A chain saw's drive hangs under a sheet guard, just past the edge of a bracket's base. This part ties the drive's housing straight to the base.

Measured outward from the base's edge and up from its top face:
- The housing's flat back is 80 to 140 mm up. It has two M12 threads at 0 and 43 mm, both 105 mm up.
- The base lies inward of the edge; its top is free there.
- On the same back, a hose end with a 14 mm hexagon sits at 75 mm, 129 mm up.
- A pump fills the space from 70 mm outward, 18 to 74 mm up.
- The guard is 140 mm up.
- Load: 3 kN up or down at the drive's axis, 105 mm out and 160 mm in from the housing's flat back, if the tool is jerked while lying on its side.
- Open air, oil and sawdust. One per tool, 150 a year.

The load runs up and down and the housing offers a flat back, so a plate lying against that back carries it edgewise. It is 15 mm S355, cut by laser and welded to the base. Two 13.5 mm holes are drilled in a jig.

Its foot is 55 mm long and starts 20 mm inside the base's edge, which leaves room for the weld round it. If the stay took the whole 3 kN, the lever along the plate, from the drive's axis to the foot's middle, would be 152 mm. That is 457 N m on 15 × 55 mm, 60 MPa. The axis also stands 167.5 mm off the plate's mid-plane, which bends the foot flatwise: 502 N m, 244 MPa. Together that is 304 MPa at the foot's corner. S355 yields at 355 MPa, so it holds, but with a margin of only 1.17.

From the foot it leans outward to reach the two screws. The far end stops at 63 mm: 5 mm short of the hose end's hexagon and 7 mm short of the pump. The top is at 122 mm, 18 mm under the guard.

CAD program (build123d, mm):

```python
"""Bracket stay. It is screwed to the housing's back, so that the saw drive doesn't hang on the guard's sheet alone.

x points outward, with the base's edge at x = 425; y is the height over the base's top face.
"""

import math
from typing import NamedTuple
from build123d import *

UP, DOWN = (0, 0, 1), (0, 0, -1)
M6 = (6, 1)
M8 = (8, 1.25)
M10 = (10, 1.5)
M12 = (12, 1.75)
M16 = (16, 2)
CLEARANCE = {M6: 6.6, M8: 9, M10: 11, M12: 13.5, M16: 17.5}
REAMING = 0.25  # what a reamer takes, on the diameter
UPRIGHT_T = 15
STAY = [(350, 0), (405, 0), (488, 78, 10), (488, 122, 10), (395, 122, 20), (350, 60)]  # corners: x, height over the base, radius
STAY_SCREWS = [(425, 105), (468, 105)]


def flat(point):
    return Vector(point[0], point[1])


def rounding(before, corner, after):
    """The arc that rounds a corner: its start, middle and end, and how far it turns to the left."""
    at, radius = flat(corner), corner[2] if len(corner) > 2 else 0
    back, on = (flat(before) - at).normalized(), (flat(after) - at).normalized()
    turn = math.atan2(on.cross(back).Z, -back.dot(on))
    if not radius:
        return at, at, at, turn
    reach = radius * abs(math.tan(turn / 2))
    return at + back * reach, at + (back + on).normalized() * (radius / math.cos(turn / 2) - radius), at + on * reach, turn


def outline(corners):
    """A face inside corners (x, y) or (x, y, radius)."""
    arcs = [rounding(corners[k - 1], corner, corners[(k + 1) % len(corners)]) for k, corner in enumerate(corners)]
    with BuildSketch() as sketch:
        with BuildLine():
            for (_, _, last, _), (start, middle, end, _) in zip(arcs[-1:] + arcs, arcs):
                if (start - last).length > 1e-4:
                    Line(last, start)
                if (end - start).length > 1e-4:
                    ThreePointArc(start, middle, end)
        make_face()
    return sketch.sketch


class Bore(NamedTuple):
    """A hole from a point on a face. Its kind: blind, through, flat (a flat floor), reamed, sunk (countersunk) or lead (a lead-in of 30 degrees)."""
    at: tuple
    along: tuple
    d: float
    depth: float
    kind: str = "blind"
    pitch: float = 0


def tap_drill(d, pitch):
    step = 0.05 if d - pitch <= 13 else 0.25
    return round(round((d - pitch) / step) * step, 2)


def bores(holes):
    """What a list of holes takes out of a piece; a blind hole ends in the drill's point, and the drill goes on past a tap or reamer."""
    solids = []
    for hole in holes:
        mouth = Plane(hole.at, z_dir=hole.along)
        if hole.kind == "lead":
            solids.append(Solid.make_cone(hole.d / 2 + hole.depth * math.tan(math.radians(30)), 0, hole.depth + hole.d / 2 / math.tan(math.radians(30)), mouth))
            continue
        solids.append(Solid.make_cylinder(hole.d / 2, hole.depth - 0.5 * (hole.kind == "reamed"), mouth))
        if hole.kind == "reamed":
            solids.append(Solid.make_cylinder((hole.d - REAMING) / 2, hole.depth, mouth))
        elif hole.pitch and hole.kind == "blind":
            solids.append(Solid.make_cylinder(tap_drill(hole.d, hole.pitch) / 2, hole.depth + 3 * hole.pitch, mouth))
        elif hole.kind == "blind":
            solids.append(Solid.make_cone(hole.d / 2, 0, 0.3 * hole.d, mouth.offset(hole.depth)))
        if hole.kind == "sunk":
            solids.append(Solid.make_cone(hole.d * 1.03, 0, hole.d * 1.03, mouth))
    return solids


def through(points, thickness, thread=None, d=0):
    """Holes down through a flat piece, tapped or plain."""
    return [Bore((x, y, thickness), DOWN, thread[0] if thread else d, thickness, "through", thread[1] if thread else 0) for x, y in points]


corners = STAY
thickness = UPRIGHT_T
points = STAY_SCREWS
d = CLEARANCE[M12]

with BuildPart() as plate:
    extrude(outline(corners), amount=thickness, dir=UP)
    if points:
        add(bores(through(points, thickness, d=d)), mode=Mode.SUBTRACT)

result = plate.part
```
